- Right half of a 240 g model glider's body; carries pack, electronics, wing and pusher motor. 10,000 a year.
- Datum: x aft from nose, y right from seam, z up from belly, mm.
- Left half: glued at y 0; four 4.5 mm keys, 4 long, at x/z 22/8.5, 100/5.5, 280/36, 277/64.
- Camera: 19 × 19 × 15, from x 9, centred z 25.5.
- Largest pack: 38 wide, 20 high, on a 1.5 tray at z 11.
- Servo: 23 × 11.5 × 21 body, 32 over ears; output at x 188, z 31.5, facing the seam; body from y 3.
- Wing underside: z 46.5 at x 0, rising 2° aft, 5° dihedral.
- Boom fittings: 11 diameter at z 20, formers at x 266 and 287.
- Motor anchor: face centre x 309, z 87, axis tilted 12° up aft; crossed fins 13 × 1.2 × 14.
- Hatch: seat through x/z 17.5/44, 27/34, 105/37, 121/62; 5 × 2 magnet on the seam at x 105, top at z 48.
- Plywood side frame: 1.5 thick, x 150 to 292; outer face at y 19.5 in front, closing in 3.7° aft.
- Belly cover: 88 long from x 175, z 5.5, rising 4° aft.
- Grass landings, sun, 0–40 °C.

This piece has to be very light and survive landings, so it is expanded polypropylene at 30 g/l, bead-moulded. The mould parts on the seam. Every bay opens toward it, so one core can form them all, and the equipment can be laid in sideways before the halves are joined. The hatch's magnet ledge is 7 mm deep. Alone it would shut in a gap before the side wall, from x 108.5 to 116 and up to 4 mm high, and neither mould half could draw out of it. So foam fills this gap from the ledge to the wall at y 19.5, back to x 116, and from z 42.5 up to the shoulder and the hatch's seat.

The pack bay is 19.5 mm deep from the seam, which leaves 0.5 mm beside the widest pack and 5 to 9 mm of foam wall along it. The camera pocket is 0.3 mm tight on its side, so the closed halves squeeze the camera and no bracket is needed.

A foam boss backs the servo's ears at y 8.2, and a pocket behind takes the case to y 24. Four tapered sockets, 0.1 mm clear around the keys, line up the halves. The front one, at x 22, reaches up to z 10.85. A pocket under the camera as deep as the tray's underside, at z 11, would leave a 0.15 mm web above it, and beads can't fill so thin a web. In this half the pocket's floor is therefore at z 13.5. That leaves 2.65 mm of foam above the socket, 1.7 mm at its narrowest, toward the tray's front edge, and a pocket 2.5 mm high under the camera. The pylon is moulded in one with the pod, so motor thrust crosses no glued joint between them.

The part in build123d (millimetres):

```python
"""Right pod half."""

import math
from functools import cache
from build123d import *

RIGHT = 1
FOAM_DRAFT = 1.5
SHUT_OFF = 3
PLY = 1.5
MAGNET_D, MAGNET_THICK = 5, 2
WING_Z, WING_PITCH, DIHEDRAL = 46.5, -2, 5
WING_ROWS = [  # span, leading edge, trailing edge
    (-5, 120.5, 286), (35, 120.5, 286), (75, 121, 286), (150, 125.5, 285), (220, 133.5, 283.5), (290, 146, 280.5),
    (350, 163, 277), (395, 182, 273), (420, 197, 268.5), (434, 211, 265), (440, 224, 261)]
WING_THICK = 0.086  # of the chord
WING_NOSE = 0.2  # height of the leading edge, of the thickness
WING_FLAT = 0.12  # the flat underside starts here, of the chord
GIRDER_FLAT = 11
GIRDER_WALL = 1.3
GIRDER_Z = GIRDER_FLAT * math.tan(math.radians(DIHEDRAL))
TONGUE_WIDTH, TONGUE_END = 9, 274
BRIDGE_X = 157
BRIDGE_LENGTH = 14
POD_ROWS = [  # x, half width, belly, back, lower and upper corner radius
    (0, 17.5, 8, 43.5, 8, 8), (12, 21.5, 5, 47.5, 9, 9), (28, 24.5, 2.5, 51, 10, 10), (60, 27.5, 0.5, 54.5, 10, 11),
    (105, 29, 0, 57.5, 10, 12), (120, 29, 0, 58, 10, 10), (140, 29, 0, 60, 10, 4), (185, 28.5, 0.5, 61, 10, 3),
    (220, 26.5, 3, 62, 10, 3), (255, 23.5, 7, 62, 10, 3), (278, 20.5, 9, 61, 9.5, 4), (287, 16.5, 9.5, 56, 9, 6),
    (297, 12, 10.5, 40, 8, 7), (307.5, 8.7, 11.3, 28.7, 7.5, 7)]
POD_LEAN, NOSE_RADIUS = 2, 5
PYLON_ROWS = [  # x and z of the leading edge, x and z of the trailing edge, thickness
    (266, 30, 302, 30, 17), (265, 42, 298, 42, 18), (264.5, 54, 298.5, 53, 19), (267, 65, 302, 61, 18.5), (274, 74, 306, 67.5, 18),
    (279.5, 84, 309, 72, 19), (288, 91.5, 312, 75, 20.5), (300, 95.5, 315.5, 77.5, 21), (317.5, 98.5, 321.5, 79.5, 19.4)]
MOTOR_AT, THRUST_ANGLE = (317, 0, 89), 12
HATCH_LINE = [(17.5, 66), (17.5, 44), (27, 34), (105, 37), (121, 62), (121, 66)]
HATCH_CORNERS = (0, 8, 10, 3, 0, 0)
SCOOP_X, SCOOP_Z, SCOOP_LENGTH, SCOOP_HEIGHT, SCOOP_DEPTH = 148, 32, 20, 12, 4
BELLY_FROM, BELLY_LENGTH, BELLY_Z, BELLY_SLOPE = 175, 88, 5.5, 4
CAMERA_X, CAMERA_Z, CAMERA_LENGTH, CAMERA_SIDE, LENS_D = 9, 25.5, 15, 19, 12
NOSE_RECESS, VENT_HALF = (2.5, 17, 21), 4  # depth, width, height
CAMERA_GRIP = 0.3  # the foam is squeezed so much on each side
AERIAL_X = 16.5
AERIAL_Z = 58
BAY_HALF, REAR_BAY_HALF, TRAY_Z, TRAY_FROM, TRAY_TO = 19.5, 16, 11, 25.5, 174
SHOULDER_FROM, SHOULDER_TO, SHOULDER_Z, REAR_BAY_FROM, REAR_BAY_TO = 111, 124, 43, 182, 258
STRIP_THICK, STRIP_HEIGHT, STRIP_FROM, STRIP_LENGTH = 1, 3, 34, 140
DECK_Z = TRAY_Z + PLY
STRIP_TOP = DECK_Z + STRIP_HEIGHT
FRAME_FROM, FRAME_TO, FRAME_TOE = BRIDGE_X - BRIDGE_LENGTH / 2, 292, 3.7  # the side frames close in toward the boom by this angle
FRAME_TOP = 25.5
FRAME_RISE = 2.5
FRAME_POST_TOP = 52.2
STRAP_X = 68
STRAP_WIDTH = 16
STRAP_ROOM = 1.5
TRIM_POCKET = (6, 13)
TRIM_FLOOR = 13.5  # in this half, to leave foam above the front key's socket
CONTROLLER_X = 129.5
CONTROLLER_Z = 30.5
TAPE = (16, 12, 1)
TAPE_SUNK = 0.5
HATCH_MAGNET_X, LEDGE_Z = 105, 48
HATCH_TONGUE_FROM = 13
HATCH_TONGUE_HALF = 12
HATCH_TONGUE_Z = 39.6
TONGUE_DROP = 1.4
WIRE_WAY, WIRE_WAY_SECTION, WIRE_WAY_MOUTH = [(254, 40), (279, 50), (293, 71), (316, 79)], (4.4, 6.8), (310, 75)
KEYS = [(22, 8.5), (100, 5.5), (280, 36), (277, 64)]
KEY_D, KEY_LENGTH = 4.5, 4
MOUNT_LENGTH = 8
ANCHOR_FIN = (13, 1.2, 14)
BOOM_Z = 20
BOOM_FROM = 266
SOCKET_X = 287
SOCKET_D = 11
FLANGE_D = 14
FLANGE_THICK = 1.2
FORMER_BELOW = 7.3
FORMER_ABOVE = 10
COLLAR_X = 308.5
LARGE_SERVO = (23, 11.5, 21, 32)  # 8 g class
SERVO_COLLAR, EAR_DOWN, EAR_THICK = 3, 4, 1.2
ARM_THICK, ARM_TOP = 1.5, 4.2
ELEVATOR_SERVO_X = 188
ELEVATOR_WIRE_Z = BOOM_Z
ELEVATOR_ARM = 11.5
STOPPER_FACE = 2.6
ELEVATOR_SERVO_Y = ARM_TOP - ARM_THICK - STOPPER_FACE - 0.1
ELEVATOR_SERVO_Z = ELEVATOR_WIRE_Z + ELEVATOR_ARM
WING = Location((0, 0, WING_Z), (0, WING_PITCH, 0))
THRUST = Location(MOTOR_AT, (0, 90 - THRUST_ANGLE, 0))  # z along the motor's shaft
BELLY = Location((BELLY_FROM, 0, BELLY_Z), (0, -BELLY_SLOPE, 0))
SIDE_VIEW = Plane.XZ  # sketches in x and z; its normal points to the left
UP = (Align.CENTER, Align.CENTER, Align.MIN)


def tan(degrees):
    return math.tan(math.radians(degrees))


def bank(side):
    """A wing panel's place in the wing's frame."""
    return Rot(side * DIHEDRAL, 0, 0)


def frame_place(side):
    """A side frame's middle plane: x runs aft along it and y up."""
    return Location((FRAME_FROM, side * frame_y(FRAME_FROM), 0), (0, 0, -side * FRAME_TOE)) * Rot(90, 0, 0)


def frame_y(x):
    """The middle of the right side frame."""
    return BAY_HALF - PLY / 2 - (x - FRAME_FROM) * tan(FRAME_TOE)


def even(rows, count, bends=0):
    """Rows at even steps, on curves through the given ones that never overshoot. The next `bends` columns count in a step's length."""
    steps = [math.hypot(*(v - u for u, v in zip(a[:bends + 1], b))) for a, b in zip(rows, rows[1:])]
    rates = [[(v - u) / h for u, v in zip(a, b)] for a, b, h in zip(rows, rows[1:], steps)]
    slopes = [rates[0], *([2 * p * q / (p + q) if p * q > 0 else 0 for p, q in zip(a, b)] for a, b in zip(rates, rates[1:])), rates[-1]]
    out = []
    for i in range(count):
        s, k = i * sum(steps) / (count - 1), 0
        while k < len(steps) - 1 and s > steps[k]:
            s, k = s - steps[k], k + 1
        t, h = s / steps[k], steps[k]
        out.append([(1 + 2 * t) * (1 - t) ** 2 * a + t * (1 - t) ** 2 * h * p + t * t * (3 - 2 * t) * b + t * t * (t - 1) * h * q
                    for a, b, p, q in zip(rows[k], rows[k + 1], slopes[k], slopes[k + 1])])
    return out


def rounded(corners, radii):
    """A polygon with a radius at each corner."""
    face = Face(Wire.make_polygon(corners))
    for corner, radius in zip(corners, radii):
        if radius:
            face = face.fillet_2d(radius, [face.vertices().sort_by_distance(corner)[0]])
    return face


def pod_section(x, half, belly, back, low, high):
    """The right half of the pod's section, carried 2 past the seam."""
    rise, wide = tan(FOAM_DRAFT), half + low * tan(POD_LEAN)
    corners = [(x, -2, belly - 2 * rise), (x, wide, belly + half * rise), (x, wide - (back - belly) * tan(POD_LEAN), back - half * rise), (x, -2, back + 2 * rise)]
    return rounded(corners, (0, low, high, 0))


def pylon_section(lead_x, lead_z, trail_x, trail_z, thick):
    """Half an ellipse from the leading to the trailing edge, carried a little past the seam."""
    lead, trail = Vector(lead_x, 0, lead_z), Vector(trail_x, 0, trail_z)
    turns = [math.radians(a) for a in range(-15, 196, 15)]
    side = [(lead + trail) / 2 + (lead - trail) / 2 * math.cos(a) + Vector(0, thick / 2 * math.sin(a), 0) for a in turns]
    return Face(Wire([Edge.make_spline(side, parameters=turns), Edge.make_line(side[-1], side[0])]))


def block(x_from, x_to, y_from, y_to, z_from, z_to, mode=Mode.ADD):
    """A box between two corners, in the part that is being built."""
    with Locations((x_from, y_from, z_from)):
        Box(x_to - x_from, y_to - y_from, z_to - z_from, align=Align.MIN, mode=mode)


def bar(diameter, z_from, z_to, mode=Mode.ADD):
    """A cylinder on the z axis, in the part that is being built."""
    with Locations((0, 0, z_from)):
        Cylinder(diameter / 2, z_to - z_from, align=UP, mode=mode)


@cache
def pod_body():
    """The right side of the pod's skin, hatch included."""
    with BuildPart() as body:
        loft([pod_section(*row) for row in even(POD_ROWS, 44, bends=3)])
        nose = body.faces().sort_by(Axis.X)[0]
        fillet([edge for edge in nose.edges() if edge.center().Y > -1], NOSE_RADIUS)
    return body.part


def hatch_cut(gap):
    """All that lies above the hatch's seat."""
    with BuildPart() as cut:
        with BuildSketch(SIDE_VIEW):
            add(rounded(HATCH_LINE, HATCH_CORNERS))
            if gap:
                offset(amount=-gap, kind=Kind.INTERSECTION)
        extrude(amount=40, both=True)
    return cut.part


@cache
def saddle_cut():
    """The wing's seat: its underside, with the dihedral."""
    _, lead, trail = WING_ROWS[0]
    chord = trail - lead
    nose, heel = (lead - 0.2, WING_NOSE * WING_THICK * chord), (lead + WING_FLAT * chord, 0)
    with BuildPart() as seat:
        with BuildSketch(Plane(WING * bank(RIGHT) * SIDE_VIEW.offset(5).location)):
            with BuildLine():
                Bezier(nose, (nose[0], 0), heel)
                Polyline(heel, (320, 0), (320, 20), (nose[0], 20), nose)
            make_face()
        extrude(amount=-45)
    return seat.part


def room(points, depth):
    """A drafted bay that opens toward the seam, in the part that is being built."""
    with BuildSketch(SIDE_VIEW) as outline:
        Polygon(*points, align=None)
        fillet(outline.vertices(), 3)
    extrude(outline.sketch, amount=-depth, taper=1)


def beside_frame(outline, keep):
    """The right side frame's outline, drawn out across the pod; keep tells which side of its outer face stays."""
    with BuildPart() as prism:
        with BuildSketch(SIDE_VIEW):
            add(outline)
        extrude(amount=-BAY_HALF - 1)
        split(bisect_by=Plane(frame_place(RIGHT)).offset(-PLY / 2), keep=keep)
    return prism.part


@cache
def pod_rooms():
    """The bays, seats and channels that both halves have, drawn for the right; all open toward the seam"""
    sky = 66
    with BuildPart() as rooms:
        room([(TRAY_FROM - 0.5, TRAY_Z + 0.2), (200, TRAY_Z + 0.2), (200, sky), (SHOULDER_TO, sky), (SHOULDER_TO, SHOULDER_Z),
              (SHOULDER_FROM, SHOULDER_Z), (SHOULDER_FROM, sky), (TRAY_FROM - 0.5, sky)], BAY_HALF)
        room([(REAR_BAY_FROM, -4), (REAR_BAY_TO, -4), (REAR_BAY_TO, sky - 1), (REAR_BAY_FROM, sky - 1)], REAR_BAY_HALF)
        # The walls stand in to back the side frames, and are hollow between them behind the rear bay
        add(beside_frame(Face(Wire.make_polygon(frame_corners())), Keep.BOTTOM), mode=Mode.SUBTRACT)
        add(beside_frame(Face(Wire.make_polygon(frame_corners(0.1))), Keep.TOP))
        # The camera comes out through the battery bay; air enters above and below its lens and passes along it
        side, slit = CAMERA_SIDE / 2, NOSE_RECESS[2] / 2 - 0.5
        block(CAMERA_X, CAMERA_X + CAMERA_LENGTH, 0, side - CAMERA_GRIP, CAMERA_Z - side, CAMERA_Z + side)
        block(CAMERA_X + CAMERA_LENGTH, TRAY_FROM + 1, 0, side + 0.3, CAMERA_Z - side, HATCH_TONGUE_Z)
        block(0, CAMERA_X, 0, VENT_HALF, CAMERA_Z - slit, CAMERA_Z + slit)
        block(CAMERA_X - 3, TRAY_FROM + 1, 0, VENT_HALF, CAMERA_Z - side - 2, HATCH_TONGUE_Z)
        block(TRIM_POCKET[0], TRAY_FROM + 1, 0, TRIM_POCKET[1] / 2, TRIM_FLOOR, CAMERA_Z - side)
        # Lens, aerial and the hatch's tongue, whose tip drops as the hatch swings
        with Locations(Location((0, 0, CAMERA_Z), (0, 90, -90))):
            bar(LENS_D + 0.4, -1, CAMERA_X)
        with BuildSketch(Plane.YZ.offset(NOSE_RECESS[0])):
            with Locations((0, CAMERA_Z)):
                RectangleRounded(*NOSE_RECESS[1:], 3)
        extrude(amount=-NOSE_RECESS[0] - 1, taper=-30)
        block(AERIAL_X - 1.3, TRAY_FROM + 1, 0, 1.3, CAMERA_Z, AERIAL_Z)
        block(HATCH_TONGUE_FROM - 1, TRAY_FROM + 1, 0, HATCH_TONGUE_HALF + 0.5, HATCH_TONGUE_Z - TONGUE_DROP, HATCH_TONGUE_Z + PLY + 0.1)
        # Tray, carbon strip, the girder's tongue, and seats for the taped units' pads
        block(TRAY_FROM - 0.3, TRAY_TO + 0.3, 0, BAY_HALF, TRAY_Z, DECK_Z + 2)
        block(STRIP_FROM - 0.5, STRIP_FROM + STRIP_LENGTH + 0.5, 0, BAY_HALF + STRIP_THICK, DECK_Z, STRIP_TOP)
        with Locations(WING):
            block(REAR_BAY_TO - 2, TONGUE_END + 1, 0, TONGUE_WIDTH / 2 + 0.3, -1.5, GIRDER_Z + GIRDER_WALL)
        with Locations((CONTROLLER_X, 0, CONTROLLER_Z)):
            block(-TAPE[0] / 2 - 0.2, TAPE[0] / 2 + 0.2, 0, BAY_HALF + TAPE_SUNK, -TAPE[1] / 2 - 0.2, TAPE[1] / 2 + 0.2)
        # The strap's way under the tray, with a ramp up to each slot, and its room beside the widest pack
        with BuildSketch(Plane.YZ.offset(STRAP_X)):
            Polygon((0, TRAY_Z - 3), (BAY_HALF - 8, TRAY_Z - 3), (BAY_HALF - 2, TRAY_Z - 1), (BAY_HALF - 2, STRIP_TOP), (BAY_HALF + STRAP_ROOM, STRIP_TOP),
                    (BAY_HALF + STRAP_ROOM, LEDGE_Z), (0, LEDGE_Z), align=None)
        extrude(amount=STRAP_WIDTH / 2 + 1.5, both=True)
        # Boom lock, socket and formers
        with Locations(Location((0, 0, BOOM_Z), (0, 90, -90))):
            bar(SOCKET_D + 0.1, REAR_BAY_TO - 2, COLLAR_X + 1)
            bar(FLANGE_D + 0.4, BOOM_FROM - FLANGE_THICK - 0.1, BOOM_FROM + PLY + 1.2)
            bar(FLANGE_D + 0.2, SOCKET_X + PLY, SOCKET_X + PLY + FLANGE_THICK + 0.5)
        for x in (BOOM_FROM, SOCKET_X):
            block(x, x + PLY, 0, frame_y(x) - PLY / 2, BOOM_Z - FORMER_BELOW, BOOM_Z + FORMER_ABOVE)
        # Motor wires, which are laid in before the halves are joined, with room to draw their plugs through later, and the motor anchor's fins
        with BuildSketch(SIDE_VIEW):
            with BuildLine():
                FilletPolyline(*WIRE_WAY, radius=10)
            trace(line_width=WIRE_WAY_SECTION[0])
            with Locations(WIRE_WAY_MOUTH):
                Circle(3.5)
        extrude(amount=-WIRE_WAY_SECTION[1] / 2, taper=SHUT_OFF)
        with Locations(THRUST):
            wide, thick, long = ANCHOR_FIN
            block(-wide / 2, wide / 2, -1, thick / 2, -MOUNT_LENGTH - long - 0.3, 2 - MOUNT_LENGTH)
            block(-thick / 2, thick / 2, -1, wide / 2, -MOUNT_LENGTH - long - 0.3, 2 - MOUNT_LENGTH)
        split(bisect_by=Plane.XZ, keep=Keep.BOTTOM)
    return rooms.part


@cache
def pod_blank():
    """What the two halves share, drawn for the right."""
    with BuildPart() as outside:
        add(hatch_cut(0))
        with Locations(BELLY):
            block(-0.5, BELLY_LENGTH + 0.2, -5, 40, -15, 0)
        # Air scoop: a ramp that ends in a slot through the wall
        skin = max(row[1] for row in POD_ROWS)
        for x, half, deep in ((SCOOP_X - SCOOP_LENGTH, SCOOP_HEIGHT / 6, 0), (SCOOP_X, SCOOP_HEIGHT / 2, SCOOP_DEPTH)):
            with BuildSketch(Plane.YZ.offset(x)):
                with Locations((skin, SCOOP_Z)):
                    Polygon((-deep, -half), (2, -half - 0.3), (2, half + 0.3), (-deep, half), align=None)
        loft()
        block(SCOOP_X - 3.5, SCOOP_X + 0.5, 10, 40, SCOOP_Z - SCOOP_HEIGHT / 2 - 0.5, SCOOP_Z + SCOOP_HEIGHT / 2 + 0.5)
    with BuildPart() as pylon:
        loft([pylon_section(*row) for row in even(PYLON_ROWS, 20, bends=3)])
        split(bisect_by=Plane(THRUST).offset(-MOUNT_LENGTH), keep=Keep.BOTTOM)
    with BuildPart() as blank:
        add(pod_body())
        add([saddle_cut(), outside.part], mode=Mode.SUBTRACT)
        add(pylon.part)
        split(bisect_by=Plane.XZ, keep=Keep.BOTTOM)
        add(pod_rooms(), mode=Mode.SUBTRACT)
        add(magnet_ledge())
    return blank.part


def magnet_ledge():
    """Carries the hatch's magnet on the seam"""
    with BuildPart() as ledge:
        # Below the hatch's seat it runs out to the side wall, for the mould can't draw out of a gap between them
        block(HATCH_MAGNET_X, SHOULDER_FROM + 5, 0, BAY_HALF + 1, SHOULDER_Z - 0.5, LEDGE_Z)
        add(hatch_cut(0), mode=Mode.SUBTRACT)
        block(HATCH_MAGNET_X - 6, SHOULDER_FROM + 5, 0, 7, SHOULDER_Z - 0.5, LEDGE_Z)
        with Locations(Location((HATCH_MAGNET_X, 0, LEDGE_Z), (0, 0, -90))):
            bar(MAGNET_D + 0.06, -MAGNET_THICK, 1, Mode.SUBTRACT)
    return ledge.part


def servo_boss():
    """Holds the elevator servo on the right wall"""
    length, width, _, ears = LARGE_SERVO
    x, face = ELEVATOR_SERVO_X + width / 2 - length / 2, ELEVATOR_SERVO_Y + SERVO_COLLAR + EAR_DOWN + EAR_THICK
    with BuildPart() as boss:
        with BuildSketch(SIDE_VIEW.offset(-face)):
            with Locations((x, ELEVATOR_SERVO_Z)):
                RectangleRounded(ears + 2, width + 6.4, 3)
        extrude(amount=face - BAY_HALF - 1)
        split(bisect_by=Plane.XY.offset(ELEVATOR_SERVO_Z - width / 2), keep=Keep.TOP)  # the side frame passes below
    return boss.part


def right_half_sockets():
    """The servo's pocket with a slit for its lead, and the sockets for the left half's keys"""
    length, width, height, _ = LARGE_SERVO
    front, floor = ELEVATOR_SERVO_X + width / 2 - length, ELEVATOR_SERVO_Y + SERVO_COLLAR + height
    with BuildPart() as sockets:
        block(front, front + length, 0, floor, ELEVATOR_SERVO_Z - width / 2, ELEVATOR_SERVO_Z + width / 2)
        block(front - 8, front, 0, floor - 1, ELEVATOR_SERVO_Z - 1.8, ELEVATOR_SERVO_Z + 1.8)
        with BuildSketch(SIDE_VIEW):
            with Locations(*KEYS):
                Circle(KEY_D / 2 + 0.1)
        extrude(amount=-KEY_LENGTH - 0.5, taper=5)
    return sockets.part


@cache
def make_right_pod_half():
    with BuildPart() as half:
        add([pod_blank(), servo_boss()])
        add(right_half_sockets(), mode=Mode.SUBTRACT)
        with Locations(Location((ELEVATOR_SERVO_X, 0, ELEVATOR_WIRE_Z), (-90, 0, 0))):
            bar(4, 10, 35, Mode.SUBTRACT)  # a key reaches the pushrod's clamp screw through this hole, on the boom's axis
    return half.part


def frame_corners(room=0):
    """A side frame from the side: a post under the wing's screw, and a longeron that rises to the boom."""
    post, knee = FRAME_FROM + BRIDGE_LENGTH, ELEVATOR_SERVO_X + LARGE_SERVO[1]
    return [(FRAME_FROM - room, DECK_Z - room), (TRAY_TO, DECK_Z - room), *((x, DECK_Z + FRAME_RISE - room) for x in (REAR_BAY_TO, FRAME_TO + room)),
            (FRAME_TO + room, FRAME_TOP + FRAME_RISE + room), (knee, FRAME_TOP + room), (post + room, FRAME_TOP + room), (post + room, FRAME_POST_TOP + room), (FRAME_FROM - room, FRAME_POST_TOP + room)]


result = make_right_pod_half()
```
